A field launcher has a rear stand with a crossbar and, above and ahead of it, a plate that carries a hand winch. Both are welded to the launcher's rail, the plate through gussets. This strut ties the two together so that the stand cannot fold along the launcher. It runs from the flat top of the crossbar, a 25.4 mm square aluminium tube, to the underside of the 8 mm aluminium plate. The two faces are parallel and 124.3 mm apart, and the strut's lower centre lies 2 mm ahead of the crossbar's and 72 mm behind its upper one. Assume that the struts alone hold the winch's 1,200 N pull, 600 N each along the launcher. It stands outdoors in dust and dew, and 200 are needed a year.

A rise of 124.3 mm with 72 mm of advance is a lean of 60°, so the strut is 143.5 mm long on its axis. If it carries the 600 N purely along itself, it sees 600 / cos 60° = 1,200 N.

I use the same 25.4 x 2 mm square tube as the crossbar, in 6063-T6, which welds to both neighbours and needs no coating. Its 187 mm² of section sees 6.4 MPa, far below what the metal keeps beside a weld. The load stays along the strut because the rail keeps the plate from rising, sinking or tilting. If the struts alone carried the plate, they would also bend: 600 x sin 60° = 520 N would act across each one. As the plate could then tilt, that is 520 x 143.5 = 75 N m at the foot on a section modulus of 1,350 mm³, or 55 MPa, and 57 MPa with the 300 N that is left along it. This metal yields at about 55 MPa beside a weld, so the strut relies on the plate's gussets to the rail.

Because the two faces are parallel, both ends are sawn at the same 30° from square. One saw setting does both cuts, and the tube sits flat at each end. The slanted foot is 29.3 mm long, so its front wall overhangs the crossbar by 4 mm. That wall is only 2.3 mm long on the slant, so it misses the crossbar by 1.7 mm; a 3.2 mm filler rod is laid in the gap and melted into the weld. Those welds would seal the tube, so a 3 mm hole halfway along one wall lets the hot air out.

The part in build123d (millimetres):

```python
"""Brace. It stands along z here, the middle of its foot at the origin; on the launcher it leans 60° and its vent looks ahead and down."""

import math
from build123d import *

TUBE, TUBE_WALL, TUBE_RADIUS = 25.4, 2, 1
PLATE = 8
VENT = 3  # lets the air out of welded hollows
STAND_BAR_Z = -181
BRACE_ANGLE = 60
BED_TOP = -36


def sin(degrees):
    return math.sin(math.radians(degrees))


def cos(degrees):
    return math.cos(math.radians(degrees))


def rod(start, end, d):
    way = Vector(end) - Vector(start)
    return Solid.make_cylinder(d / 2, way.length, Plane(start, z_dir=way))


def tube_cut(size, wall, length, start=0, end=0, width=None):
    """A sawn length of tube or bar along z, square unless it has a width, with the mitres at its two ends."""
    return dict(size=size, width=width or size, wall=wall, length=length, start=start, end=end)


BRACE_FOOT = STAND_BAR_Z + TUBE / 2
BRACE_CUT = tube_cut(TUBE, TUBE_WALL, (BED_TOP - PLATE - BRACE_FOOT) / sin(BRACE_ANGLE), BRACE_ANGLE - 90, BRACE_ANGLE - 90)


def vent(cut):
    return [((-TUBE / 2, 0, cut["length"] / 2), (1, 0, 0), VENT, TUBE_WALL + 1)]


cut = BRACE_CUT
holes = vent(BRACE_CUT)

size, length = cut["size"], cut["length"]
with BuildPart() as part:
    with BuildSketch(Plane.XY.offset(-size)):
        RectangleRounded(size, cut["width"], TUBE_RADIUS)
        if cut["wall"]:
            Rectangle(size - 2 * cut["wall"], size - 2 * cut["wall"], mode=Mode.SUBTRACT)
    extrude(amount=length + 2 * size)
    for z, mitre, keep in ((0, cut["start"], Keep.TOP), (length, cut["end"], Keep.BOTTOM)):
        split(bisect_by=Plane((0, 0, z), z_dir=(-sin(mitre), 0, cos(mitre))), keep=keep)
    for mouth, way, d, depth in holes:
        add(rod(mouth, Vector(mouth) + Vector(way) * depth, d), mode=Mode.SUBTRACT)

result = part.part
```
